Background: between two pistons of an air actuator, a fixed wall must hold pressure above it while the space below stays vented. Datum: the housing shoulder on which the wall rests.

Requirements:
- Housing bore 25 mm; the opening inside the shoulder is 24 mm across.
- A 6.9 mm piston rod slides through the centre. It carries its own O-ring, free diameter 7.3 mm, in a groove that lies 0.9 to 2.9 mm above the datum when shut and 0.6 mm higher when open.
- The wall is lowered over that rod.
- The piston below comes to within 0.6 mm of the datum; the piston above comes down to 4.2 mm.
- Air above: up to 6.2 bar, a downward force of 280 N.
- Static seal to the bore with 1.6 mm cord; it should also hold the wall in place without air.
- -10 to 60 C. 5,000 a year.

Air always pushes this wall on its shoulder, so it needs no screw or clip; the outer O-ring's grip is enough when the air is off. It is a plain disc turned from 6061-T6 bar and anodised.

Thickness is 3.6 mm. That holds a 2 mm groove with 0.8 mm lands, and leaves 0.6 mm below the upper piston. It also covers the rod's O-ring groove, which reaches 3.5 mm when open. The 7 mm hole has a 0.8 mm long taper at the underside, where the rod's O-ring enters; the groove never comes lower than 0.9 mm.

The outside is 24.9 mm for an easy fit. All 280 N reaches the shoulder through the 0.8 mm land under the groove. With a lever of about 1.1 mm it bends at roughly 40 MPa, far below the alloy's yield.

The model, in CadQuery:

```python
"""Divider."""

import cadquery as cq

PLAY = 0.1  # on the diameter, off whatever slides
ARRIS = 0.1
LEAD, LEAD_L = 0.25, 0.8  # lead-in of a bore that an O-ring enters, a side and long
GLAND = 1.44
GROOVE_W = 2
ROD_BORE = 7
UPPER_BORE = 25
DIVIDER_T = 3.6


def lead_in(d):
    """The taper at the mouth of a bore that runs up from z = 0."""
    return cq.Workplane(obj=cq.Solid.makeCone(d / 2 + LEAD, d / 2, LEAD_L))


def o_ring_groove(bore, z):
    return (
        cq.Workplane("XY", origin=(0, 0, z - GROOVE_W / 2))
        .circle(bore / 2)
        .circle(bore / 2 - GLAND)
        .extrude(GROOVE_W)
    )


bore = UPPER_BORE

d = bore - PLAY
divider = (
    cq.Workplane("XY")
    .circle(d / 2)
    .extrude(DIVIDER_T)
    .faces("<Z")
    .edges()
    .chamfer(ARRIS)
    .cut(o_ring_groove(bore, DIVIDER_T / 2))
    .faces(">Z")
    .workplane(origin=(0, 0, 0))
    .hole(ROD_BORE)
    .cut(lead_in(ROD_BORE))
)

result = divider
```
